A robot's forearm rolls about a hollow drive shaft, with the cables passing through it in a tube 18 mm across that turns separately. Design the shaft.

Stations from the elbow axis, forward positive:

- Pulley, 25 mm bore, −68.5 to −58, locked by a set screw and held by a circlip behind it. The shaft may reach back to −71.5.
- Ball bearing 25 × 32 × 4 mm, −58 to −54.
- Lip seal 28 × 35 × 4 mm, 50 to 54.
- Ball bearing 25 × 37 × 7 mm, 55 to 62; it keeps the shaft from moving back, and the rear one from moving forward.
- Wave generator, 24.97 mm bore for a light press, 62 to 78, with a flat 12 mm from the axis in its front 8 mm only, held by a circlip.
- Lip seal 22 × 28 × 4 mm, 85.5 to 89.5.

The shaft goes in from the front, through the 28 mm seal, with the front bearing already pressed on. It carries 1.2 N m at 4,000 rpm, reversing, for the robot's life. 400 a year.

The cable tube sets the bore: 20 mm leaves 1 mm all round. Torque hardly matters, since even a 24 × 20 mm tube sees under 1 MPa from 1.2 N m. The difficulty is that the front seal leaves a nose only 22 mm across, with a 1 mm wall.

The seals run at 5.9 and 4.6 m/s, so their tracks must be hard. I turn the shaft from 42CrMo4 tube and nitride it, which distorts the thin nose far less than quenching, then grind it.

The middle is 27 mm, so it passes the 28 mm seal, and a short cone then opens the lip onto its track. The end of that track is the front bearing's shoulder. The rear step stands 0.5 mm clear of its bearing.

Each journal is only as long as its bearing needs, and the seats beyond are slightly thinner, so the bearings slide most of the way. Two flats, 12 mm from the axis, take the pulley's screw and the wave generator, and two grooves take the circlips.

The nose's last 2 mm are a cone, which opens the front seal's lip. A 22 mm seal's lip is only about 21 mm across before it is fitted, and a plain 0.3 mm chamfer would leave the nose's end at 21.4 mm, which can fold or cut the lip. The cone falls toward 21 mm, a 0.2 mm chamfer brings the end itself to 20.6 mm, and the edges are polished round. The lip runs in the seal's rear half, clear of the cone.

That leaves about 0.5 mm of wall behind the chamfer and 0.3 mm at the very end. Nitrided 0.3 mm deep from both sides, it would be brittle right through, so stop-off paint keeps the last 2 mm soft, inside and out.

The model, in CadQuery:

```python
"""Roll shaft."""

import cadquery as cq

LEAD_IN = 0.5
SLIP, TIGHT = 0.04, 0.01  # half of SLIP comes off a seat's diameter; TIGHT goes on a journal's (k5)
ELBOW_BACK = -58

BEARINGS = {"Roll": (6805, 25, 37, 7, 22), "Tail": (6705, 25, 32, 4, 7)}  # number, bore, outside, width, grams; all sealed on both sides
ROLL_BEARING, TAIL_BEARING = (sizes[1:4] for sizes in BEARINGS.values())
SEALS = {"Roll": (28, 35, 4), "Nose": (22, 28, 4)}
BEARING_FLOAT = 0.5  # the gap between the rear bearing and the shaft's step
ROLL_CLIP_BORE, ROLL_CLIP_D, ROLL_CLIP_T = 23.9, 30, 1.2  # as it lies in its groove
GROOVE_PLAY = 0.1
ROLL_SHAFT_ENDS, ROLL_SHAFT_BORE, ROLL_MIDDLE_D, ROLL_BEARING_X, ROLL_WAVE_END, ROLL_SEAT_END = (-71.5, 90.5), 20, 27, 55, 78, 81
ROLL_SEAL_X = 50
NOSE_CONE = (0.5, 2)  # the fall in radius and the length of the cone that opens the front seal's lip; not nitrided
PULLEY_42_BORE, PULLEY_42_BEARS, PULLEY_42_RECESS = 25, 12, (34, 3)
ROLL_CLIP_X = (ROLL_SHAFT_ENDS[0] + PULLEY_42_RECESS[1] - ROLL_CLIP_T, ROLL_WAVE_END)


def ring(bore, d, low, high):
    return cq.Workplane("XY", origin=(0, 0, low)).circle(d / 2).circle(bore / 2).extrude(high - low)


def broken(profile):
    """A turned profile (radius, height[, chamfer]) with its chamfers cut."""
    points = []
    for before, (r, z, *size), after in zip(profile[-1:] + profile, profile, profile[1:] + profile):
        corner = cq.Vector(r, z)
        points += [corner + (cq.Vector(*other[:2]) - corner).normalized() * size[0] for other in (before, after)] if size else [corner]
    return [(p.x, p.y) for p in points]


def roll_shaft_profile():
    """Each journal is only as long as its bearing, which comes over a thinner seat."""
    (rear, nose), bore, journal, seat = ROLL_SHAFT_ENDS, ROLL_SHAFT_BORE / 2, (ROLL_BEARING[0] + TIGHT) / 2, (PULLEY_42_BORE - SLIP / 2) / 2
    tail, past, land, end = ELBOW_BACK + TAIL_BEARING[2] + BEARING_FLOAT, ROLL_BEARING_X + ROLL_BEARING[2], SEALS["Roll"][0] / 2, SEALS["Nose"][0] / 2
    return broken([(bore, rear), (seat, rear, LEAD_IN), (seat, ELBOW_BACK - 0.5), (journal, ELBOW_BACK), (journal, tail), (ROLL_MIDDLE_D / 2, tail, 0.3),
                   (ROLL_MIDDLE_D / 2, ROLL_SEAL_X - 4), (land, ROLL_SEAL_X - 2), (land, ROLL_BEARING_X), (journal, ROLL_BEARING_X), (journal, past), (seat, past + 0.5),
                   (seat, ROLL_SEAT_END, LEAD_IN), (end, ROLL_SEAT_END), (end, nose - NOSE_CONE[1]), (end - NOSE_CONE[0], nose, 0.2), (bore, nose)])


ROLL_FLAT_L = 12
ROLL_FLATS = [(PULLEY_42_BEARS, x, x + ROLL_FLAT_L) for x in (ROLL_SHAFT_ENDS[0], ROLL_SEAT_END - ROLL_FLAT_L)]  # height over the axis, from, to
ROLL_GROOVES = [(ROLL_CLIP_X[0] - GROOVE_PLAY, ROLL_CLIP_X[0] + ROLL_CLIP_T), (ROLL_CLIP_X[1], ROLL_CLIP_X[1] + ROLL_CLIP_T + GROOVE_PLAY)]


def flat(height, low, high):
    return cq.Workplane("XY", origin=(height + 2, 0, low)).rect(4, 16).extrude(high - low)


shaft = cq.Workplane("XZ").polyline(roll_shaft_profile()).close().revolve(360, (0, 0, 0), (0, 1, 0))
for sizes, ends in zip(ROLL_FLATS, ROLL_GROOVES):
    shaft = shaft.cut(flat(*sizes)).cut(ring(ROLL_CLIP_BORE, ROLL_CLIP_D, *ends))

result = shaft
```
